- Closes the back of a robot's hip housing, holds the motor that rolls the leg sideways, carries the rear hip bearing and ends the roll at 26° each way.
- Datum: the roll axis; x outboard, z up, in mm. One left and one right hip per robot, mirror images; four plates a year.
- Housing: back face with M2.5 threads at (-25.5, -1.5) and (11.5, -1.5), and 2.5 mm dowels at (-25.5, 3) and (11.5, 3).
- Motor: shaft at (-15.6, 16); M2 threads at x = -22.3 and 11.7, z = 8.5 and 23.5; a raised, round-ended boss 14 wide, from x = -22.6 to 3.4. Its arm turns 3.8 behind the housing's face and passes over the two inboard threads.
- Bearing: a flanged bush of 5.5 outside diameter, on the axis.
- Neck: swings behind the housing with a tooth 12 wide and 2 thick, 1.2 behind the housing's face, whose flanks start 20.5 below the axis and run straight for 3.5, down to a root radius of 2.5.
- Room: 3.78 from the housing to the hinge pin's shoulder, for this part and the bush's 0.75 flange.
- Loads: 425 N from the motor's push rod; 490 N on the tooth, 22 below the axis.

Motor and bush sit in one plate, so the push rod's force closes within it and does not pass through the housing screws. A flat 3 mm plate of 6061-T6 and the 0.75 mm flange fit the 3.78 mm of room. A laser cuts the outline; the bush seat and dowel holes need the mill.

The outboard dowel has a round hole and locates the plate beside the bush. The inboard one stands in a slot of 3 × 2.52 mm and only stops rotation, so scatter in the 37 mm between the dowels cannot jam them.

Two lugs reach down to the tooth. Their faces are set at 26°, so they meet its flanks squarely. Contact is about 2.5 mm high. Large radii at the roots lead the 490 N into the plate.

A slotted window clears the motor's boss by 0.2 mm all round. The motor holes are countersunk on both faces, so the same piece, turned over, serves the other hip.

CAD program (CadQuery, mm):

```python
"""Hip back plate. Carries the hip roll servo and the rear bush, so that the rod's force closes in it. Its two lugs stop the neck's tooth.

The dowel beside the bush locates it; the other stands in a slot, and only keeps it from turning.
Sunk on both faces, and turned over for the right leg.
Drawn flat about the roll axis: x outboard, y up (the brief's z), and z along the axis from the middle of the plate's thickness."""

import math

import cadquery as cq

RANGES = {"hip pitch": (-90, 20), "hip roll": (-25, 25), "hip yaw": (-30, 30), "knee": (0, 100),
          "ankle roll": (-25, 25), "ankle pitch": (-30, 30), "torso pitch": (-20, 20), "torso roll": (-20, 20)}
OVERRUN = 1                      # each leg joint with a push rod meets a metal stop this far past its range, 5 degrees or more short of a dead centre
M2_CLEAR = 2.4
M2_SINK = 4.5
M25_CLEAR = 2.9
LEAD_IN = 0.3
GRIP = 0.02
DOWEL_D = 2.5
DOWEL_SLIP = DOWEL_D + GRIP
SERVO_L = 40.6
SERVO_END = 10
SERVO_BOSS_W, SERVO_BOSS_L = 14, 12
SERVO_MID = SERVO_L / 2 - SERVO_END
CASE_TAPS = [(SERVO_MID + i * 17, k * 7.5) for i in (-1, 1) for k in (-1, 1)]
BUSH_D = 5.5
HIP_IN = -29
HIP_OUT = 15
HIP_TOP = 28
HIP_RAIL = 7
BACK_PLATE_T = 3
HIP_RAIL_DROP = 4.5
ROLL_SERVO = (-15.6, 16)
BACK_PLATE_HOLES, BACK_PLATE_DOWELS = ([(x, z) for x in (HIP_IN + HIP_RAIL / 2, HIP_OUT - HIP_RAIL / 2)] for z in (-1.5, 3))
DOWEL_SLOT = 3                   # length of the back plate's slot for the inner dowel
NECK_TOP = -20.5
TOOTH_W = 12
ROLL_STOP = ((0, 2), (0, -3.5), (5, -3.5))      # root, toe and heel of a lug at its stop, from the tooth's top corner


def both_sides(*points):
    """The right half of an outline, followed by its mirror image."""
    return [*points, *[(-p[0], *p[1:]) for p in reversed(points) if p[0]]]


def roll_servo_screws():
    return [(ROLL_SERVO[0] + x, ROLL_SERVO[1] + z) for x, z in CASE_TAPS]


def turned(x, y, angle):
    """A point turned about the roll axis."""
    a = math.radians(angle)
    return x * math.cos(a) - y * math.sin(a), x * math.sin(a) + y * math.cos(a)


root, toe, heel = (turned(TOOTH_W / 2 + x, NECK_TOP + z, RANGES["hip roll"][1] + OVERRUN) for x, z in ROLL_STOP)
lugs = both_sides((7, -8, 4), (*root, 4), (*toe, 1), (*heel, 2))
inner_dowel, outer_dowel = BACK_PLATE_DOWELS

# x, y and radius of each corner
corners = [*lugs[:4], (HIP_OUT, -HIP_RAIL_DROP, 3), (HIP_OUT, HIP_TOP, 2), (HIP_IN, HIP_TOP, 2), (HIP_IN, -HIP_RAIL_DROP, 2), *lugs[4:]]
plate = cq.Workplane("XY").polyline([(x, y) for x, y, r in corners]).close().extrude(BACK_PLATE_T / 2, both=True)
for x, y, r in corners:
    plate = plate.edges("|Z").edges(cq.selectors.NearestToPointSelector((x, y, 0))).fillet(r)

plate = (
    plate.faces(">Z").workplane(origin=(0, 0, 0))
    .pushPoints([(ROLL_SERVO[0] + SERVO_BOSS_L / 2, ROLL_SERVO[1])])
    .slot2D(SERVO_BOSS_L + SERVO_BOSS_W + 0.4, SERVO_BOSS_W + 0.4)
    .cutThruAll()
    .faces(">Z").workplane(origin=(0, 0, 0))
    .pushPoints([inner_dowel])
    .slot2D(DOWEL_SLOT, DOWEL_SLIP)
    .cutThruAll()
)

# the lower face's workplane has its y axis pointing down
for face, i in ((">Z", 1), ("<Z", -1)):
    plate = (
        plate.faces(face).workplane(origin=(0, 0, 0))
        .pushPoints([(0, 0)])
        .cskHole(BUSH_D, BUSH_D + 2 * LEAD_IN, 90)
        .faces(face).workplane(origin=(0, 0, 0))
        .pushPoints([(x, i * y) for x, y in roll_servo_screws()])
        .cskHole(M2_CLEAR, M2_SINK, 90)
    )

plate = (
    plate.faces(">Z").workplane(origin=(0, 0, 0))
    .pushPoints(BACK_PLATE_HOLES)
    .hole(M25_CLEAR)
    .faces(">Z").workplane(origin=(0, 0, 0))
    .pushPoints([outer_dowel])
    .hole(DOWEL_SLIP)
)

result = plate
```
